The steel housing of a robot's billet tong is an open trough, closed at the rear by an end plate. Just ahead of that plate its top needs covering.

- Datum: the end plate's front face and the top edges of the trough's walls.
- The walls are 284 apart inside.
- A 3 mm heat liner lies on the top edges and needs support here, as the metal shield above it starts only 73 ahead of the datum.
- An air cylinder is lowered in from above. Its body begins 70 ahead.
- A 32 mm hose fitting comes through one wall, its upper side 11 below the top edge.
- The walls should be tied together here.
- Scale and radiant heat, no other load.
- 300 a year.

The cover must carry a liner, brace two walls and stay out of the way of what is fitted later. A plain strip does all three, cut by laser from 6 mm S235.

It is 284 wide and lies between the walls with its top flush with their edges, so the liner rests flat on all three. Welded to the walls at both ends and set against the end plate, it closes the open trough into a box at the rear, which stiffens it where the hose pulls.

It runs 66 mm forward. That leaves 4 mm to the cylinder's body, which can still be lowered in and lifted out for service without cutting a weld.

With 6 mm of thickness its underside clears the hose fitting by 5. A flanged sheet could be thinner, but the flange would hang down into that gap. It is tumbled first and painted with the housing.

The part in FreeCAD (millimetres):

```python
"""Tong roof. x runs ahead from the robot's wrist centre, so the end plate's front face is at x = 262; z = 0 is the underside, 6 below the walls' top edges."""

import FreeCAD as App
import Part
from FreeCAD import Vector


FLANGE_X = 215                      # wrist centre to the tool flange's face
ADAPTER_H, INSULATOR_H = 25, 10


class TONG:
    rear = FLANGE_X + ADAPTER_H + INSULATOR_H
    half = 148
    plate = 12
    wall = 6
    roof = 66


roof = Part.makeBox(TONG.roof, 2 * (TONG.half - TONG.wall), TONG.wall,
                    Vector(TONG.rear + TONG.plate, -(TONG.half - TONG.wall), 0))

result = roof
Part.show(result)
```
